A circuit breaker on a truck must not close while it is between its two end positions, and this upright slide blocks the closing shaft there. From the axis of its guide screw, which has a Ø8 mm shoulder 3.3 mm long: a fixed track under the truck lies 135 mm below at both end positions and 127 mm below between them, with ramps, and its high stretch has a notch 30 mm wide, which the slide must cross without dropping in; a deck 3 mm thick, its top 115 mm below, has a slot 6 × 40.8 mm centred under the screw; and a Ø4 mm pin hangs from the closing shaft 16 mm in front, its tip 33 mm above, and swings backward to close the breaker. The pin may push with 110 N, the slide has to drop back by itself, it works indoors with occasional dew, and 600 a year are made.

Everything happens in one plane, so a flat piece of 3 mm steel does the job, laser cut, tumbled and zinc plated. Its sole is 135 mm below the screw and its nose 31.5 mm above. In the end positions the nose stays 1.5 mm under the pin. Between them the track lifts the slide by 8 mm, and it stands 6.5 mm up behind the pin, with 1 mm between them.

The slot is 8.3 mm wide and 18 mm long. It allows 9 mm up and 1 mm down, so the track sets the height, not the screw. A foot 40 mm wide runs in the deck's slot with 0.4 mm at each end and keeps the slide upright. Its sole is flat over 34 mm between the rounded corners, so it bridges the track's 30 mm notch.

The push of 110 N acts about 36 mm above the screw. Across the 26 mm shank at the slot that is only some 12 MPa. The slide weighs about 0.11 kg and falls back without a spring.

CAD program (build123d, mm):

```python
"""Interlock slide. Between the test and the service position the lock bar lifts it behind the closing shaft's pin, and the breaker can't be closed."""

from math import acos, atan2, cos, degrees, dist, radians, sin, tan
from build123d import *

THICK = 3  # of the slide
BREAKER_Z = 809
LOCK_BAR_TOP = 14
SHOE_Y = 100
SHOE_L = 40
SHOE_LIFT = 8
INTERLOCK_Z = 950
CLOSE_SHAFT = (84, 1015)
ARM_PIN_OUT = 32
PX = (1, 0, 0)
PY = (0, 1, 0)
PZ = (0, 0, 1)
CUT = Mode.SUBTRACT


def polar(radius, angle, about=(0, 0)):
    return about[0] + radius * cos(radians(angle)), about[1] + radius * sin(radians(angle))


def bearing(a, b):
    """The direction from a to b, in degrees."""
    return degrees(atan2(b[1] - a[1], b[0] - a[0]))


def outline(*corners):
    """A face from corners (u, v) or (u, v, radius)."""
    edges, ends = [], []
    for before, corner, after in zip(corners[-1:] + corners[:-1], corners, corners[1:] + corners[:1]):
        point = Vector(*corner[:2])
        if len(corner) == 2:
            ends.append((point, None, point))
            continue
        a, b = ((Vector(*other[:2]) - point).normalized() for other in (before, after))
        half = radians(a.get_angle(b)) / 2
        crown = point + (a + b).normalized() * (corner[2] / sin(half) - corner[2])
        ends.append((point + a * (corner[2] / tan(half)), crown, point + b * (corner[2] / tan(half))))
    for (start, crown, end), following in zip(ends, ends[1:] + ends[:1]):
        if crown is not None:
            edges.append(Edge.make_three_point_arc(start, crown, end))
        if (following[0] - end).length > 1e-6:
            edges.append(Edge.make_line(end, following[0]))
    return Face(Wire(edges))


def link(a, ra, b, rb):
    """Two circles and the tangents between them: a lever, or a slot."""
    way, flare = bearing(a, b), degrees(acos((ra - rb) / dist(a, b)))
    first = [polar(ra, way + turn, a) for turn in (flare, 180, -flare)]
    second = [polar(rb, way + turn, b) for turn in (-flare, 0, flare)]
    return Face(Wire([Edge.make_three_point_arc(*first), Edge.make_line(first[2], second[0]),
                      Edge.make_three_point_arc(*second), Edge.make_line(second[2], first[0])]))


def prism(axis, start, end, *faces, mode=Mode.ADD):
    """Extrudes sketches along an axis. They are drawn in (y, z) for X, (x, z) for Y and (x, y) for Z."""
    plane, way = {"X": (Plane.YZ, PX), "Y": (Plane.XZ, PY), "Z": (Plane.XY, PZ)}[axis]
    place = Location(Vector(way) * min(start, end)) * plane.location
    extrude([face.moved(place) for face in faces], abs(end - start), dir=way, mode=mode)


shoe, sole = SHOE_L / 2, BREAKER_Z + LOCK_BAR_TOP - SHOE_LIFT - INTERLOCK_Z
nose, top = CLOSE_SHAFT[0] + 3 - SHOE_Y, CLOSE_SHAFT[1] - ARM_PIN_OUT - 1.5 - INTERLOCK_Z
with BuildPart() as slide:
    prism("X", -THICK / 2, THICK / 2, outline((-shoe, sole, 3), (shoe, sole, 3), (shoe, sole + 30, 10), (-nose, sole + 50, 10), (-nose, top - 12, 5), (nose + 8, top, 5),
                                              (nose, top), (nose, sole + 50, 10), (-shoe, sole + 30, 10)))
    prism("X", -THICK / 2, THICK / 2, link((0, 0.85), 4.15, (0, -SHOE_LIFT - 0.85), 4.15), mode=CUT)

result = slide.part
```
